Gear pins in our servo end in a moulded nylon case, which needs help to hold them. Each servo has three such places, so we need 150,000 pieces a year.

Take the case's face round the pin as the datum, in mm. The seat is a round blind hole, 2.97 in diameter and 1.5 deep, moulded to ±0.035. The pin is hardened steel, 1.5 h5, and doesn't turn. It should go in by hand pressure and stand without shake. At two of the places the pin is already standing when the case comes down over it, so it has to find its way in blind.

Gears turn on the pin, and the nearest gear end runs 0.25 from the case's face. It must not rub on the nylon. At stall the pin pushes sideways with up to about 95 N.

Pressed straight into the nylon, the pin would bear on 1.5 × 1.5 mm, or 42 MPa at 95 N. A bush 3.05 mm across doubles the area and halves that to 21 MPa.

I turn it from brass C360 bar, knurl it, drill and ream it, and part it off. The largest moulded hole is 3.005 mm, and there a 3.00 mm bush is 0.005 mm loose and can drop out. So the knurl measures 3.05 ± 0.01 mm over its crests, and they bite by 0.035 mm even in the largest hole.

The bore is 1.5 mm, size for size with the pin, for a push fit. A drill alone cuts too wide for that, so the bore is reamed. H9 isn't close enough: the pin can have 0.029 mm of play, and shake. I ream it to H7, which leaves the pin 0.014 mm of play at most. One end has a 0.3 mm countersink that faces the gears and catches the pin's end when the case is lowered.

At 1.7 mm long the bush stands 0.2 mm out of its seat. A gear that drifts along the pin then meets brass, and never the nylon. Both outer edges have a 0.15 mm chamfer, so either end enters the seat.

The model, in CadQuery:

```python
"""Pin bush. The countersunk end faces the gears. z = 0 is the end at the bottom of the seat; the case's face is at z = 1.5."""

import cadquery as cq

PIN_D, PIN_LEAD = 1.5, 0.3  # the pin is a push fit, size for size, in a bore reamed to H7; the lead is the countersink
BUSH_D = 3.05  # over the knurl's crests, within 0.01; the knurl is drawn plain
BUSH_L = 1.7
EDGE = 0.15  # chamfer on both outer edges


def turned(points):
    """A round body from its half section."""
    return cq.Workplane("XZ").polyline(points).close().revolve(360, (0, 0), (0, 1))


bore, r = PIN_D / 2, BUSH_D / 2

result = turned([(bore, 0), (r - EDGE, 0), (r, EDGE), (r, BUSH_L - EDGE), (r - EDGE, BUSH_L),
                 (bore + PIN_LEAD, BUSH_L), (bore, BUSH_L - PIN_LEAD)])
```
